A 2.5 m surveillance aircraft needs an upright fin that closes the tip of its right wing and adds some directional steadiness to a small tail.

- The wing datum is where the outer wing's straight leading edge line, carried inward, meets the aircraft's centre plane. The wing ends 1226 mm out from there, in a flat-bottomed section of 249 mm chord, 11% thick. The tip piece must carry this surface on without a step.
- A glue ring stands 7 mm out of the wing's end. It lies 0.95 mm inside the outer surface and runs back to 77% of the chord.
- At 25 m/s in a full sideslip the fin sees about 5 N sideways.
- Mass out here slows the roll, so keep it light.
- It stands outdoors and gets knocked in handling.
- One per aircraft, 40 a year.

The wing's ring settles how the root is made: a 0.8 mm skin slips over it with 0.15 mm for glue. The foot runs straight for 8 mm so that the ring seats fully, and only then does its top curve up into the fin.

Foot and fin are one piece of sintered PA12, painted. A separate fin would put a glue joint at the corner, where the 5 N bends it most.

The fin is 6 mm thick and swept back, with its top 158 mm above the wing datum. Solid, it would be heavy at the end of the wing, so it has two 0.8 mm skins with 4.4 mm between them. Two 4 mm posts tie the skins together.

The hollow opens into the foot, which is open at the wing, so loose powder can leave. The fin's curved edges are rounded to 2.5 mm.

CAD program (CadQuery, mm):

```python
"""Right winglet."""

from math import cos, hypot, pi, radians, sin, sqrt, tan
import cadquery as cq

SKIN = 0.8  # wing, tail and boom skins
THICK, CAMBER = 0.11, 0.03  # shares of the chord; flat-bottomed section
CREST = 0.4  # place of the greatest camber
EDGE = 1.2  # trailing edges
HALF_SPAN = 1250
KINK_X = 315  # the swept leading edge of the centre wing meets the straight one
ROOT_CHORD, TIP_CHORD = 400, 245
SWEEP = 12.8
PANEL_SEAMS = (335, 640, 940, 1226)  # each segment fits the printer
SPIGOT = 7
FIN_THICK = 6
FIN_OUTLINE = ((36, 9), (100, 34), (146, 54), (200, 82), (250, 117), (288, 143), (316, 157), (334, 158), (338, 150), (318, 132), (287, 97), (270, 70), (261, 38), (270, 22), (294, 10))
FIN_HEEL = ((252, -1), (150, 4))
FOOT_RISE = 20  # the curved foot above the wing's skin


def spline(points):
    return cq.Edge.makeSpline([cq.Vector(*p) for p in points], parameters=list(range(len(points))))


def closed(curve):
    """A curve, shut by a straight line."""
    return cq.Wire.assembleEdges([curve, cq.Edge.makeLine(curve.endPoint(), curve.startPoint())])


def foil_heights(chord, f):
    """Height of the camber line and half thickness at the share f of the chord (NACA four-digit)."""
    camber = CAMBER * (1 - ((f - CREST) / (CREST if f < CREST else 1 - CREST)) ** 2)
    half = 5 * THICK * (0.2969 * sqrt(f) - 0.126 * f - 0.3516 * f ** 2 + 0.2843 * f ** 3 - 0.1036 * f ** 4)
    return chord * camber, chord * half + f * EDGE / 2


def foil_points(chord, inset=0.0, upto=1.0, swell=None):
    """(y, z) from the underside's end round the nose to the top's end. swell(f, top) moves a point forward and away from the camber line."""
    def point(t):
        f = upto * (1 - cos(pi * t / 2))
        camber, half = foil_heights(chord, f)
        forward, up = swell(f, t > 0) if swell else (0, 0)
        return cq.Vector(f * chord - forward, camber + (half + up) * (1 if t > 0 else -1), 0)

    points = []
    for t in (k / 16 for k in range(-16, 17)):
        way = (point(t + 1e-4) - point(t - 1e-4)).normalized()
        points.append(point(t) + cq.Vector(way.y, -way.x, 0) * inset)
    return [(p.x, p.y) for p in points]


def leading_edge(x):
    return -max(KINK_X - x, 0) * tan(radians(SWEEP))


def wing_chord(x):
    return ROOT_CHORD - leading_edge(x) - max(x - KINK_X, 0) * (ROOT_CHORD - TIP_CHORD) / (HALF_SPAN - KINK_X)


def wing_section(x, inset=0.0, upto=1.0, swell=None):
    return closed(spline([(x, leading_edge(x) + y, z) for y, z in foil_points(wing_chord(x), inset, upto, swell)]))


def winglet_foot(wall=0.0):
    """The wing's tip, whose top curves up into the fin."""
    start, end = PANEL_SEAMS[-1], HALF_SPAN - FIN_THICK + 1
    straight = start + SPIGOT + 1

    def section(x, share):
        def swell(f, top):
            hump = sin(pi * min(f, 1) ** 1.3) ** 2
            slope = 2 * FOOT_RISE * hump * sqrt(share) / (end - straight)
            return 0, top * (FOOT_RISE * share * hump - wall * (hypot(1, 1.2 * slope) - 1))
        return wing_section(x, wall, 0.9 if wall else 1, swell)

    curve = [section(straight + (end - straight) * k / 4, (k / 4) ** 2) for k in range(5)]
    parts = [
        cq.Solid.makeLoft([section(start, 0), curve[0]], True),
        cq.Solid.makeLoft(curve),
        cq.Solid.makeLoft([curve[-1], section(HALF_SPAN - 0.5 - 1.2 * bool(wall), 0.6)], True),
    ]
    return parts[0].fuse(*parts[1:])


FIN_ROOM = ((120, 12), (120, 37), (149, 51), (203, 79), (253, 114), (291, 140), (316, 152), (329, 152), (313, 134), (283, 99), (266, 71), (256, 38), (260, 25), (268, 15), (277, 9), (251, 3), (215, 3))


def make_left_winglet():
    fin = (
        cq.Workplane("YZ", origin=(HALF_SPAN, 0, 0))
        .spline(FIN_OUTLINE)
        .lineTo(*FIN_HEEL[0])
        .lineTo(*FIN_HEEL[1])
        .close()
        .extrude(-FIN_THICK)
        .edges("%BSPLINE")
        .fillet(2.5)
    )
    room = (
        cq.Workplane("YZ", origin=(HALF_SPAN - FIN_THICK + SKIN, 0, 0))
        .polyline(FIN_ROOM)
        .close()
        .pushPoints([(232, 62), (262, 98)])  # posts between the skins
        .circle(2)
        .extrude(FIN_THICK - 2 * SKIN)
    )
    return (
        cq.Workplane(obj=winglet_foot())
        .union(fin)
        .cut(cq.Workplane(obj=winglet_foot(SKIN)))
        .cut(room)
    )


result = make_left_winglet().mirror("YZ")
```
